A removable work tray and air grille rest on a support along each side wall of a biosafety chamber.

From the rear wall and the tray's underside:
- The side walls are 980 mm apart, and 588.4 mm of depth is free at this level.
- The wall continues 23 mm below the tray before an opening starts. Its rearmost 10 mm is cut away below tray level.
- The tray is 976 mm wide and 500 mm deep, starting 8 mm from the rear wall. The grille continues to 583 mm.
- Two 3 mm locating pins will stand on each support, 12.5 mm from the wall, at 6 and 510 mm.
- One support may take 300 N if the load stands at that side.
- Spills and 70% ethanol reach it; it must not trap liquid.
- Make 2,000 a year, usable on either side.

The support needs a flat top, a face to weld to the wall and no closed pocket. A plain angle does this only if its joint to the wall is sealed. The bend's outside radius of 3 mm leaves a groove along the wall, and liquid could creep behind the leg. An unbroken TIG seam must fill the groove and run on along the leg's front and lower edges. Behind the leg's rearmost 10 mm there is no wall, so there the seam must follow the wall's cut edge. The angle is 1.5 mm 304, laser cut, folded once, welded in and passivated.

The top is 25 mm wide. If the tray slides fully to the other wall, the gap here becomes 4 mm and 21 mm of support remains. The 12.5 mm pin line falls in the middle of the top.

The 20 mm leg points down and ends 3 mm above the wall's opening. At 588 mm long, the angle carries both tray and grille.

With 300 N at the outer edge, spread along the tray's 500 mm, the bend sees 300 x 25 = 7,500 N mm. On a section modulus of 500 x 1.5² / 6 = 188 mm³, stress is 40 MPa. The angle is symmetrical end to end, so it fits either wall.

The model, in build123d:

```python
"""Ledge, drawn upside down: its top lies on z = 0 and its leg points up.

The side wall is at x = 0, and y = 0 is the middle of its length.
"""

from itertools import pairwise
from build123d import *

MEDIUM = 1.5
LEDGE_W = 25
LEDGE_H = 20
LEDGE_L = 588


def section(t, *corners, radius=None):
    """Section of a folded strip, from the corners of its outer face, anticlockwise."""
    outer = [Vector(corner) for corner in corners]
    left = [(b - a).normalized().rotate(Axis.Z, 90) for a, b in pairwise(outer)]
    inner = [p + (u + v) * t / (1 + u.dot(v)) for p, u, v in zip(outer, left[:1] + left, left + left[-1:])]
    with BuildSketch() as strip:
        with BuildLine():
            for points, face in ((outer, 1), (inner, -1)):
                here = points[0]
                for corner, u, v in zip(points[1:], left, left[1:]):
                    turn = 1 if u.cross(v).Z > 0 else -1
                    r = turn * ((radius or t) + t / 2) + face * t / 2
                    centre = corner + (u + v) * r / (1 + u.dot(v))
                    if here != centre - u * r:
                        Line(here, centre - u * r)
                    here = RadiusArc(centre - u * r, centre - v * r, -r) @ 1
                Line(here, points[-1])
            for end in (0, -1):
                Line(outer[end], inner[end])
        make_face()
    return strip.sketch


t = MEDIUM
foot = LEDGE_W
leg = LEDGE_H
length = LEDGE_L

with BuildPart() as bar:
    with BuildSketch(Plane.XZ):
        add(section(t, (0, leg), (0, 0), (foot, 0)))
    extrude(amount=length / 2, both=True)

result = bar.part
```
